Up to six thin leads run side by side along the belly of a helium blimp, and something has to hold them to the skin. Please design that holder.

- The skin is soft film under slight gas pressure, and round across the run. Its radius is between 158 and 339 mm, depending on the place; one design must serve everywhere.
- Taking the middle of the run as datum, the leads lie at 1.0, 2.9 and 4.6 mm to each side. The thickest is a twisted lead 1.7 mm across, the thinnest 1.0 mm.
- A crew member must be able to lay in or take out a single lead by hand, with the hull full.
- The load is only the weight of the leads. Nothing may scratch or pierce the film, and every tenth of a gram counts.

We need 240 a year.

The holder needs a way in for each lead, but no moving part. The film itself can be the spring: press it aside, and the lead slips under the tip of a fixed finger.

- The finger is 8 mm wide and spans 12 mm at 2.1 mm above the skin, so the 1.7 mm lead passes freely and all six lie in one layer.
- Its tip dips to 0.3 mm above the skin's level, less than the thinnest lead, so none works out by itself.
- It tapers from nearly 2 mm at the root to 0.8 mm near the tip, as the load does.
- The foot is 16 × 6.6 mm and 0.9 to 1.1 mm thick, and is glued to the film beside the leads. It is hollowed to 245 mm radius. At the tightest place its outer edge is 0.2 mm out, which soft film follows.

Sintered PA12 makes the hooked profile without a mould, but it can't be used as it comes from the powder. It is gritty then and would scratch the film, so the sintered clips are tumbled smooth. A push on the finger closes the 0.3 mm under the tip, and square corners there could pierce the film. The tip's lower edges and corners are therefore rounded by 0.4 mm, and the foot's corners by 2 mm.

CAD program (OpenSCAD, mm):

```openscad
// Harness clip, drawn upside down: z points out of the hull, which is downward at the belly. The middle of the run is at y = 0.

$fn = 96;

CLIP_GIRTH = 245;

tip_fillet = 0.4;
eps = 0.01;

function arc(c, r, a0, a1, n = $fn / 4) =
    [for (i = [0:n]) let (a = a0 + (a1 - a0) * i / n) c + r * [cos(a), sin(a)]];

// The hull as a cylinder along x whose top lies at z = 0.
module hull_under(radius) {
    translate([-100, 0, -radius])
        rotate([0, 90, 0])
            cylinder(r = radius, h = 200, $fn = 1440);
}

// Rounds the two ends of the tip's underside.
module tip_end_cutters() {
    r = tip_fillet;
    for (side = [0, 1])
        mirror([side, 0, 0])
            translate([0, -6.4 + eps, 0])
                rotate([90, 0, 0])
                    linear_extrude(0.9 + 2 * eps)
                        difference() {
                            translate([4 - r, 0.3 - eps]) square(r + eps);
                            translate([4 - r, 0.3 + r]) circle(r);
                        }
}

// A finger on a foot: a lead slips in under the tip when the film is pressed aside.
module lead_clip() {
    r = tip_fillet;
    difference() {
        rotate([90, 0, 90])
            linear_extrude(8, center = true)
                polygon(concat(
                    [[6.4, -1], [6, 2.1], [-6, 2.1], [-6.4, 0.9]],
                    // underside of the tip, which a push closes on the film
                    arc([-6.4 - r, 0.3 + r], r, 0, -90),
                    arc([-7.3 + r, 0.3 + r], r, -90, -180),
                    [[-7.3, 0.9], [-6.6, 2.9], [6.8, 4], [9, 0.8], [9, -1]]
                ));
        tip_end_cutters();
    }

    // foot
    translate([-8, 6.4, -1])
        linear_extrude(1.8)
            offset(r = 2) offset(delta = -2)
                square([16, 6.6]);
}

difference() {
    lead_clip();
    hull_under(CLIP_GIRTH);
}
```
